One straight pull must close both arms of a small robot's grabber. This piece turns the pull into the arms' swing. Datum: midway between the arms' drive screws when open, at the top of the arms.

- The M2.5 drive screws start 5.8 mm left and right. They swing on 16.3 mm radius about pivots 22 mm out and 2.2 behind. After 45° they are 9.0 mm out and 12.1 mm further back, and must stop there.
- The link is 3.6 mm wide with an eye of 2.9 mm radius. Its M2 pin is 10.2 behind and 2.4 up.
- A guide slot 2.5 mm wide runs between the arms, its floor 13.2 mm below the datum. From 13.9 mm behind the datum the floor slopes up, to 6.2 mm below it at 19.4 mm. Behind the arms the guide has a level top, 2.35 mm below the datum.
- At stall the link pulls 18 N rearward; late in a lift, 26 N upward.
- Play of a few tenths is allowed. One a year.

The drive screws move sideways as they swing, so the plate has two cross slots, 2.8 mm wide. Each outer end lies 10.2 mm from the middle, which is the screw's 9.0 mm plus its radius, so the slots themselves stop the arms at 45°.

At stall each screw takes 9 N. The strip in front of a slot is 3.8 × 2.2 mm over a length of 7.9 mm. As a simple beam it sees 9 × 7.9 / 4 / 5.3 = 3.4 MPa, which is low for PLA.

Late in a lift the link pulls upward; a keel, 2.2 mm thick, 17 long, 13 deep in front and 6 behind, where the slot's floor rises, stiffens the plate, to be tested at stall. Against skewing it runs in the guide's slot, and a shoe under the two knuckles slides on its level top. The knuckles leave 4.0 mm for the link and take the pin's head and nut inside them.

It is printed solid on its front edge, with support under the keel, which starts 2.2 mm above the bed, and under the shoe. The knuckles are drilled.

CAD program (OpenSCAD, mm):

```openscad
// Yoke. z = 0 is the plate's underside, 0.1 mm above the brief's datum; y points to the rear.

$fn = 96;
eps = 0.01;

PLAY = 0.2;
LEAD_IN = 0.3;
M25 = 2.5;
M2_RUN = 2.3;
M25_RUN = 2.8;
M2_NUT = 4;
NUT_GRIP = 0.05;  // their pockets are this much narrower
M2_CAP_D = 3.8;
PIVOT_X = 22;
PIN_X = -16.2;
PIN_Y = -2.2;
GRAB = 45;
PIN_R = norm([PIN_X, PIN_Y]);
PIN_LEAD = atan2(-PIN_Y, -PIN_X);
YOKE_W = 27.4;
YOKE_D = 10.4;
YOKE_T = 2.2;
YOKE_SLOT_FROM = 2.3;
YOKE_SLOT_TO = PIVOT_X - PIN_R * cos(GRAB - PIN_LEAD) + M25 / 2;  // the outer ends stop the closing claws
KNUCKLE_Y = 10.2;
KNUCKLE_Z = 2.3;
KNUCKLE_R = 3.3;
KNUCKLE_X = 6;
KNUCKLE_ROOT = 3.7;
SHOE_DROP = 2.3;  // a shoe under the knuckles slides on the guide
KNUCKLE_SINK = 2.6;  // the pin's head and its nut lie inside the knuckles
KEEL_W = 2.2;
KEEL_PLAY = 0.15;
KEEL = [[-3, 0], [-3, -13], [1.5, -13], [7, -6], [14, -6], [14, -SHOE_DROP], [YOKE_D / 2, -SHOE_DROP], [YOKE_D / 2, 0]];  // y, z
LINK_W = 3.6;  // between the yoke's knuckles
LINK_R = 2.9;
SIDES = [-1, 1];

function polar(radius, angle) = radius * [cos(angle), sin(angle)];

// Extrudes a (y, z) profile to both sides of x = 0
module across(width) {
    rotate([90, 0, 90])
        linear_extrude(width, center = true)
            children();
}

module plate() {
    corner = YOKE_D / 2 - 0.1;
    linear_extrude(YOKE_T)
        difference() {
            offset(r = corner)
                square([YOKE_W - 2 * corner, YOKE_D - 2 * corner], center = true);
            for (s = SIDES)
                hull()
                    for (x = [YOKE_SLOT_FROM + M25_RUN / 2, YOKE_SLOT_TO - M25_RUN / 2])
                        translate([s * x, 0])
                            circle(d = M25_RUN);
        }
}

// Knuckles on their shoe. The pin lies low, so that the link pushes nearly in line with the slots
module knuckles() {
    difference() {
        across(2 * KNUCKLE_X)
            difference() {
                union() {
                    translate([KNUCKLE_Y, KNUCKLE_Z])
                        circle(KNUCKLE_R);
                    polygon([
                        [KNUCKLE_ROOT, 0],
                        [YOKE_D / 2, 0],
                        [YOKE_D / 2, -SHOE_DROP],
                        [KNUCKLE_Y + KNUCKLE_R, -SHOE_DROP],
                        [KNUCKLE_Y + KNUCKLE_R, KNUCKLE_Z],
                        [KNUCKLE_Y, KNUCKLE_Z] + polar(KNUCKLE_R, 120),
                        [KNUCKLE_ROOT, YOKE_T]
                    ]);
                }
                translate([KNUCKLE_Y, KNUCKLE_Z])
                    circle(d = M2_RUN);
            }

        // Room for the link
        translate([-LINK_W / 2 - PLAY, KNUCKLE_Y - LINK_R - 3 * PLAY, KNUCKLE_Z - LINK_R - 4 * PLAY])
            cube([LINK_W + 2 * PLAY, 3 * KNUCKLE_R, 3 * KNUCKLE_R]);

        // Nut pocket
        translate([KNUCKLE_X - KNUCKLE_SINK, KNUCKLE_Y, KNUCKLE_Z])
            rotate([90, 0, 90])
                rotate(30)
                    cylinder(r = (M2_NUT - NUT_GRIP) / 2 / cos(30), h = KNUCKLE_SINK + eps, $fn = 6);

        // Head pocket
        translate([-KNUCKLE_X - eps, KNUCKLE_Y, KNUCKLE_Z])
            rotate([0, 90, 0])
                cylinder(r = M2_CAP_D / 2 + KEEL_PLAY, h = KNUCKLE_SINK + eps);
    }
}

// The keel's long bottom edges are chamfered
module keel() {
    bottom = KEEL[1][1];
    side = KEEL_W / 2;
    tip = side - LEAD_IN - eps;
    intersection() {
        across(KEEL_W + 2)
            polygon(KEEL);
        rotate([90, 0, 0])
            linear_extrude(4 * YOKE_D, center = true)
                polygon([
                    [-side, 1],
                    [-side, bottom + LEAD_IN],
                    [-tip, bottom - eps],
                    [tip, bottom - eps],
                    [side, bottom + LEAD_IN],
                    [side, 1]
                ]);
    }
}

union() {
    plate();
    knuckles();
    keel();
}
```
